This link joins a robot's right shoulder to its elbow; 400 a year. Take the elbow axis and the arm's centreline as datum. From above comes a joint's output spigot, 67.96 mm across and 12 long, its joint plane 139 above the elbow axis; it turns the link with up to 90 N m. At the elbow, a second spigot, 59.96 across and 12 long, points outwards from a joint plane 26 outside the centreline and passes up to 42 N m. Both have four radial M3 threads and, midway between them, four 4 mm dowel holes, 8.5 from their joint planes. Inside that plane, the forearm's 70 mm elbow barrel and 68 mm tube swing from straight to 135° forwards. A 4 mm cable must get from the middle of the upper joint to the middle of the elbow. The neighbour above is round, 92 across. The arm is in plain view and gets knocked.

The link is a hollow tube at the top and a one-sided ear at the bottom, so that the forearm can fold past it. I have it investment cast in A356, with both sockets bored and their dowel holes reamed afterwards.

The tube is 91 mm across with a skin of about 1.5 mm at its mouth. Six inner ribs carry the 68 mm socket: four 12 mm wide behind the screws, two 9 mm wide behind the dowels. The dowels take the torque: 90 / 0.068 = 1.3 kN each, or 105 MPa of shear in a 4 mm pin.

The elbow's 60 mm socket sits in the outer ear, held by three screws. The ear's corner is so round that on the bare casting the heads of the front and back ones would stand 0.8 mm proud at their middle and nearly 3 mm at their outer rim, where the countersink would be missing. So each of these two screws has a flat boss on the casting, 10 mm across, with its face 35 mm from the elbow axis, and its head lies 0.2 mm under that face. Above the barrel the casting is cut off flat, 36.5 mm over the elbow axis, then at 45° upwards to the front, which leaves the forearm 1.5 mm at full bend. A floor, 3 mm thick on the slope and 5.5 mm on the flat, separates that space from the tube.

The cable runs down a slot, 9 × 8 mm, in the outer side, with about 2.5 mm of metal outside it along the tube and 3 mm at the ear. A shallow groove round the top takes a band that hides the screws.

The model, in build123d:

```python
"""Upper arm right."""

import math
from collections import namedtuple
from functools import cache
from build123d import *

X, Y, Z = Vector(1, 0, 0), Vector(0, 1, 0), Vector(0, 0, 1)
TWIST_SEAM = 145  # the upper joint's plane under the shoulder's axis, which lies UPPER_ARM above the elbow's
UPPER_ARM = 284
ELBOW_SEAM = 26  # the elbow's joint plane outside the arm's centreline
SEAM = 0.5  # between two links
GRIP = 0.02  # interference of a dowel's press fit
LEAD = 0.5  # lead-in chamfer
CLEAR = {2: 2.4, 2.5: 2.9, 3: 3.4, 4: 4.5, 5: 5.5, 6: 6.6}
SUNK_HEAD = 2.24  # ISO 10642 head over its thread
WALL = 3
Roller = namedtuple("Roller", "bore outer width pitch")
Motor = namedtuple("Motor", "outer stack length inner gap bore rim")
Gear = namedtuple("Gear", "outer length module face sun")
Brake = namedtuple("Brake", "name outer length torque watts")
Drive = namedtuple("Drive", "name outer land roller neck seal thread gear ratio motor web hub_screw hub_length hub_pcd screw brake board board_pcd board_screw")
LARGE = Drive("Large", 68, 22, Roller(30, 55, 10, 42), 38, 48, 57, Gear(58, 20, 0.7, 8.5, 25), 160, Motor(60, 10, 19, 43, 0.6, 33, 1.8), 4.5, 4, 25, 20, 3, Brake("Brake", 48, 9, 0.5, 5), 50, 42, 2.5)
MEDIUM = Drive("Medium", 60, 14, Roller(25, 41, 8, 33), 30, 37, 45, Gear(48, 17, 0.5, 7, 32), 160, Motor(50, 8, 16, 35, 0.6, 26, 1.6), 5.5, 3, 25, 17, 3, Brake("Medium brake", 48, 9, 0.22, 3), 50, 42, 2.5)
RADIAL = 8.5  # the radial screws and dowels lie this far from the seam
DOWEL = 4
FLANGE_RIM = 12
UPPER = [(-40, 45, 37, 37, 5), (0, 46, 38, 38, 4.6), (60, 45.5, 43, 43, 2.3), (118, 45.5, 45.5, 45.5, 2), (138.75, 45.5, 45.5, 45.5, 2)]
UPPER_D = 91
CUP_D = 88
LAND = 12
DOWEL_LAND = 9
ELBOW_D = 70
ELBOW_GAP = 1.5
FOREARM_D = 68
BAND = 6.5
BAND_SHEET = 0.5
WIRE_WAY = 9
ELBOW_WAY = (39, 8, 31)
EAR_BOSS = (10, 35)  # for the ear's front and back screws, as its corner is too round for their heads: width, and face from the elbow's axis


def outline(plane, points):
    """A closed sketch through (u, v) or (u, v, corner radius)."""
    with BuildSketch() as sketch:
        with BuildLine():
            Polyline(*[p[:2] for p in points], close=True)
        make_face()
        for u, v, radius in (p for p in points if len(p) == 3):
            fillet(sketch.vertices().sort_by_distance((u, v, 0))[0], radius)
    return plane * sketch.sketch


def about(middle, size):
    return middle - size / 2, middle + size / 2


def both_sides(half):
    """The points of an outline's right half, then their mirror images."""
    return [*half, *[(-p[0], *p[1:]) for p in reversed(half) if p[0]]]


def side_view(x=0):
    return Plane((x, 0, 0), x_dir=Y, z_dir=X)


def slab(plane, points, depth):
    with BuildPart() as body:
        extrude(outline(plane, points), amount=abs(depth), dir=plane.z_dir * math.copysign(1, depth))
    return body.part


def block(xs, ys, zs):
    return Solid.make_box(*(abs(b - a) for a, b in (xs, ys, zs)), Plane((min(xs), min(ys), min(zs))))


def spun(at, way, points):
    """A round body from (radius, height) points, standing at a place and pointing a way."""
    with BuildPart() as body:
        revolve(outline(Plane.XZ, points), Axis.Z)
    return body.part.moved(Plane(at, z_dir=way).location)


Bore = namedtuple("Bore", "at way d depth thread sink reamed fine", defaults=(0, 0, False, 0))


def reamed(at, way, d, depth):
    return Bore(Vector(at), Vector(way), d, depth, reamed=True)


def gripping(at, way, d, depth):
    """A dowel's hole in the piece that keeps it, cut with an undersize reamer."""
    return reamed(at, way, d - GRIP, depth)


def passing(at, way, size, depth, sunk=None):
    """A clearance hole; with sunk, countersunk for a head that lies so far under the surface."""
    return Bore(Vector(at), Vector(way), CLEAR[size], depth, 0, 0 if sunk is None else size * SUNK_HEAD + 2 * sunk)


def drilled(holes):
    """What drill, tap and countersink take away."""
    bodies = []
    for hole in holes:
        r = hole.d / 2
        mouth = [(r, -1)]
        if hole.thread:
            size, depth = hole.thread
            mouth = [(size / 2, -1), (size / 2, depth), *([(r, depth)] if depth < hole.depth else [])]
        elif hole.sink:
            mouth = [(hole.sink / 2 + 1, -1), (r, hole.sink / 2 - r)]
        end = [] if hole.thread and hole.thread[1] >= hole.depth else [(r, hole.depth)]
        bodies.append(spun(hole.at, hole.way, [(0, -1), *mouth, *end, (0, hole.depth + r * 0.6)]))
    return bodies


def eased(rows, count):
    """Rows at even steps, on curves that pass through the given ones and never overshoot them."""
    steps = [math.hypot(b[0] - a[0], max(abs(v - u) for u, v in zip(a[1:], b[1:]))) for a, b in zip(rows, rows[1:])]
    rates = [[(v - u) / h for u, v in zip(a, b)] for a, b, h in zip(rows, rows[1:], steps)]
    slopes = [rates[0], *([2 * p * q / (p + q) if p * q > 0 else 0 for p, q in zip(a, b)] for a, b in zip(rates, rates[1:])), rates[-1]]
    out = []
    for i in range(count):
        s, k = i * sum(steps) / (count - 1), 0
        while k < len(steps) - 1 and s > steps[k]:
            s, k = s - steps[k], k + 1
        t, h = s / steps[k], steps[k]
        out.append([(1 + 2 * t) * (1 - t) ** 2 * a + t * (1 - t) ** 2 * h * p + t * t * (3 - 2 * t) * b + t * t * (t - 1) * h * q
                    for a, b, p, q in zip(rows[k], rows[k + 1], slopes[k], slopes[k + 1])])
    return out


def quarter(w, d, n):
    """Control points of a quarter outline from the y axis to the x axis. n: 2 an ellipse, 4 full, 8 a box with round corners."""
    rays = [(math.sin(math.radians(a)), abs(math.cos(math.radians(a)))) for a in range(0, 91, 15)]
    unit = [(s / (s ** n + c ** n) ** (1 / n), c / (s ** n + c ** n) ** (1 / n)) for s, c in rays]
    grow = 3 / (2 + unit[1][1])
    return [(w * u * grow, d * v * grow) for u, v in unit]


def oval(z, w, front, back, n, x=0, y=0):
    right = [*((u, -v) for u, v in quarter(w, front, n)), *quarter(w, back, n)[-2::-1]]
    return [Vector(x + u, y + v, z) for u, v in both_sides(right)]


def lofted(polygons, wall=0, closed=True, ends=(-1, 1)):
    """A smooth solid through sections given by their control points, or the room that it leaves inside a wall.
    An open section is shut by a straight line. ends: how far the room's first and last rows lie above the body's."""
    grid = []
    for c in polygons:
        points = [(c[i - 1] + c[i] * 4 + c[(i + 1) % len(c)]) / 6 for i in range(len(c))]
        grid.append(points if closed else [c[0], *points[1:-1], c[-1]])
    last, count, wires = len(grid) - 1, len(grid[0]), []
    for k, (row, c) in enumerate(zip(grid, polygons)):
        if wall:
            across = [c[(i + 1) % count] - c[i - 1] if closed else c[min(i + 1, count - 1)] - c[max(i - 1, 0)] for i in range(count)]
            normals = [t.cross(b - a).normalized() for t, a, b in zip(across, grid[max(k - 1, 0)], grid[min(k + 1, last)])]
            row = [p - n * wall for p, n in zip(row, normals)]
            if k in (0, last):
                row = [Vector(p.X, p.Y, c[0].Z + ends[k > 0]) for p in row]
        if closed:
            wires.append(Wire([Edge.make_spline(row, periodic=True, parameters=list(range(count + 1)))]))
        else:
            past = (c[0] - c[1]).normalized() * bool(wall), (c[-1] - c[-2]).normalized() * bool(wall)
            row = [Vector(row[0].X, c[0].Y, row[0].Z) + past[0], *row[1:-1], Vector(row[-1].X, c[-1].Y, row[-1].Z) + past[1]]
            curve = Edge.make_spline(row, [c[1] - c[0], c[-1] - c[-2]], parameters=list(range(count)), scale=False)
            wires.append(Wire([curve, Edge.make_line(row[-1], row[0])]))
    return Solid.make_loft(wires)


Seat = namedtuple("Seat", "at way d depth")
SOCKET = FLANGE_RIM + SEAM / 2


def seat_core(seat, stock, *beyond):
    """A seat with its lead-in, and the room beyond it as (diameter, depth from the mouth[, corner radius])."""
    r = seat.d / 2
    points = [(0, -1), (r + LEAD + 1, -1), (r - stock, LEAD + stock), (r - stock, seat.depth)]
    for d, depth, *corner in beyond:
        points += [(d / 2, points[-1][1]), (d / 2, depth, *corner)]
    return spun(seat.at, seat.way, [*points, (0, points[-1][1])])


def radial_holes(seat, radii, size=3, sunk=0.3):
    """Countersunk holes round a seat's mouth; radii: (direction, the link's radius there)."""
    middle = seat.at + seat.way * (RADIAL - SEAM / 2)
    return [passing(middle + way * r, -way, size, r - seat.d / 2 + 1, sunk) for way, r in radii]


def dowel_holes(seat, ways, radius):
    """Reamed holes between a seat's screws, where the link has a given radius."""
    middle = seat.at + seat.way * (RADIAL - SEAM / 2)
    return [gripping(middle + way.normalized() * radius, -way.normalized(), DOWEL, radius - seat.d / 2 + 1) for way in ways]


def diagonals(axis, radius):
    u = Y if abs(axis.X) > 0.5 else X
    v = axis.cross(u)
    return [((u * a + v * b).normalized(), radius) for a, b in ((1, 1), (-1, 1), (-1, -1), (1, -1))]


def band_groove(seat, d):
    a, b = RADIAL - SEAM / 2 - BAND / 2 - 0.1, RADIAL - SEAM / 2 + BAND / 2 + 0.1
    return spun(seat.at, seat.way, [(d / 2 - BAND_SHEET, a), (d / 2 + 2, a), (d / 2 + 2, b), (d / 2 - BAND_SHEET, b)])


def lands(seat, length, dowels):
    """Ribs in a wide tube, which carry a module's seat: four for its screws, and two at an angle for its dowels."""
    at = Plane(seat.at, x_dir=X, z_dir=seat.way).location
    ribs = [(a, LAND) for a in range(45, 360, 90)] + [(dowels, DOWEL_LAND), (dowels + 180, DOWEL_LAND)]
    return [(at * Rot(0, 0, a)) * block((0, 60), about(0, width), (-2, length + 1)) for a, width in ribs]


def fluted_core(seat, stock, length, end_d, dowels):
    tube = spun(seat.at, seat.way, [(0, -1), (CUP_D / 2, -1), (end_d / 2, length, 5), (0, length)])
    return tube.cut(*lands(seat, length, dowels)) + seat_core(seat, stock, (seat.d - 2, length - 0.5))


BANDED = BAND_SHEET + 0.15  # a head under a band lies this deep


def casting(body, cores, holes):
    with BuildPart() as link:
        add(body)
        for core, _ in cores:
            add(core, mode=Mode.SUBTRACT)
        add(drilled(holes), mode=Mode.SUBTRACT)
    return link.part


UPPER_SEATS = [Seat(Vector(0, 0, UPPER_ARM - TWIST_SEAM - SEAM / 2), -Z, LARGE.outer, SOCKET), Seat(Vector(ELBOW_SEAM + SEAM / 2, 0, 0), X, MEDIUM.outer, SOCKET)]
ELBOW_CLEAR = ELBOW_D / 2 + ELBOW_GAP


@cache
def upper_body():
    top, side = UPPER_SEATS
    width, face = EAR_BOSS
    with BuildPart() as body:
        add(lofted([oval(*row) for row in eased(UPPER, 20)]))
        # One rod makes both bosses; the elbow's seat is cut through it later.
        add(spun(side.at + side.way * (RADIAL - SEAM / 2), Y, [(0, -face), (width / 2, -face), (width / 2, face), (0, face)]))
        with BuildSketch(side_view(-60)):
            with Locations((0, -40)):
                Rectangle(120, 68)
            Circle(ELBOW_CLEAR + 1.5, mode=Mode.SUBTRACT)
        extrude(amount=120, mode=Mode.SUBTRACT)
        add(band_groove(top, UPPER_D), mode=Mode.SUBTRACT)
    return body.part


def elbow_clearance(grow=0):
    """What the forearm needs, up to its full bend."""
    floor, reach = ELBOW_CLEAR + grow, (FOREARM_D / 2 + ELBOW_GAP + grow) * math.sqrt(2)
    return slab(side_view(ELBOW_SEAM + SEAM / 2 + grow), [(70, floor), (reach - floor, floor), (-70, reach + 70), (-70, -70), (70, -70)], -90)


def upper_cores(stock=0):
    top, side = UPPER_SEATS
    cup = fluted_core(top, stock, top.at.Z - 42, 76, 90) - elbow_clearance(WALL)
    slot = block(about(*ELBOW_WAY[:2]), about(0, WIRE_WAY), (-5, top.at.Z + 1))
    return [(elbow_clearance() + seat_core(side, stock), -X), (cup + slot, Z)]


def upper_holes():
    top, side = UPPER_SEATS
    return (radial_holes(top, diagonals(Z, UPPER_D / 2), sunk=BANDED) + radial_holes(side, [(Y, EAR_BOSS[1]), (-Y, EAR_BOSS[1])], sunk=0.2) + radial_holes(side, [(-Z, ELBOW_CLEAR + 1.5)])
            + dowel_holes(top, (Y, -Y), UPPER_D / 2 - BAND_SHEET) + dowel_holes(side, (Y - Z, -Y - Z), ELBOW_CLEAR + 1.5))


def make_upper_arm_left():
    return casting(upper_body(), upper_cores(), upper_holes())


result = mirror(make_upper_arm_left(), Plane.YZ)
```
